The snap-off rear cover of an artificial knee has a flat, sloping lid with a finger tab on it. This trim frames the tab so that the wearer can see where to pull.

- Lid: flat plastic, about 50 mm wide at its front edge and 19 mm deep, with well-rounded rear corners.
- Datum: the middle of the lid's front edge. The tab lies 3 to 13 mm behind it, is 14 mm wide and stands 0.8 mm above the lid.
- The front must stay open, with nothing crossing in front of the tab.
- Trouser cloth slides over it. Rain and shower water reach it.
- Load: fingers only.
- 1,500 a year.

Only fingers and cloth touch this piece, so it can be a flat strip of aluminium 5052-H32, laser-cut with no bends and bonded to the lid. Sheet of 0.8 mm finishes level with the tab, but its own edges stand 0.8 mm above the lid, where square ones could catch cloth. The two outer corners at the ends of the step behind the tab are therefore rounded to 0.4 mm in the cutting outline; with the 0.5 mm rounding of the step's inner corners, that takes up 0.9 mm of its 1 mm depth. The laser leaves the upper and lower edges square, as the model shows them, so the cut strips are tumbled before anodising until these edges are rounded by about 0.2 mm. That still leaves 1.6 mm of the 2 mm width flat for the bond. The anodised surface stands up to water.

The band is 2 mm wide and runs round three sides as an open U, 45 mm across and about 16.5 mm deep. Its rear corners are rounded on a 10 mm radius to follow the lid's rounded outline. Behind the tab the band steps 1 mm forward, which still leaves at least 1 mm for a fingernail between the two. The ends are round, so there are no sharp points at the front.

The model, in FreeCAD:

```python
"""Cover rim."""

import math

import FreeCAD as App
import Part
from FreeCAD import Vector

RIM_HALF, RIM_REACH, RIM_W, RIM_JOG = 21.5, 16, 2, 1
TAB_W = 14
STEP_CORNER = 0.4  # keeps the step's outer corners from catching cloth
TRIM_T = 0.8  # drawn as cut; tumbling then rounds the edges by about 0.2


def rounded_line(corners):
    """Edges along (x, y, radius) corners, each rounded by its radius."""
    points = [Vector(x, y, 0) for x, y, _ in corners]
    edges = []
    start = points[0]
    for i in range(1, len(points) - 1):
        p, radius = points[i], corners[i][2]
        if radius == 0:
            edges.append(Part.LineSegment(start, p).toShape())
            start = p
            continue
        a = (points[i - 1] - p).normalize()
        b = (points[i + 1] - p).normalize()
        half = a.getAngle(b) / 2
        setback = radius / math.tan(half)
        p1, p2 = p + a * setback, p + b * setback
        middle = p + (a + b).normalize() * (radius / math.sin(half) - radius)
        edges.append(Part.LineSegment(start, p1).toShape())
        edges.append(Part.Arc(p1, middle, p2).toShape())
        start = p2
    edges.append(Part.LineSegment(start, points[-1]).toShape())
    return edges


def mirrored(corners):
    """The corners, followed by their mirror image across the X axis."""
    return corners + [(x, -y, r) for x, y, r in reversed(corners)]


half_w = RIM_W / 2
end = Vector(-1.5, RIM_HALF, 0)
arm = (Vector(-RIM_REACH, RIM_HALF - 3, 0) - end).normalize()
side = Vector(arm.y, -arm.x, 0) * half_w  # towards the outside of the rim
miter = half_w * math.tan(arm.getAngle(Vector(0, -1, 0)) / 2)

step_x = RIM_JOG - RIM_REACH  # it steps forward behind the finger tab
step_y = TAB_W / 2 - RIM_W

outer = mirrored([
    (end.x + side.x, end.y + side.y, 0),
    (-RIM_REACH - half_w, RIM_HALF - 3 + miter, 10 + half_w),
    (-RIM_REACH - half_w, step_y, STEP_CORNER),
    (step_x - half_w, step_y, 0.5),
])
inner = mirrored([
    (end.x - side.x, -(end.y - side.y), 0),
    (-RIM_REACH + half_w, -(RIM_HALF - 3 - miter), 10 - half_w),
    (-RIM_REACH + half_w, -TAB_W / 2, 0),
    (step_x + half_w, -TAB_W / 2, 0.5),
])

# round ends
tip = end - arm * half_w
top_end = Part.Arc(end - side, tip, end + side).toShape()
bottom_end = Part.Arc(
    Vector(end.x + side.x, -(end.y + side.y), 0),
    Vector(tip.x, -tip.y, 0),
    Vector(end.x - side.x, -(end.y - side.y), 0),
).toShape()

band = Part.Wire(rounded_line(outer) + [bottom_end] + rounded_line(inner) + [top_end])
rim = Part.Face(band).extrude(Vector(0, 0, TRIM_T))

result = rim
Part.show(result)
```
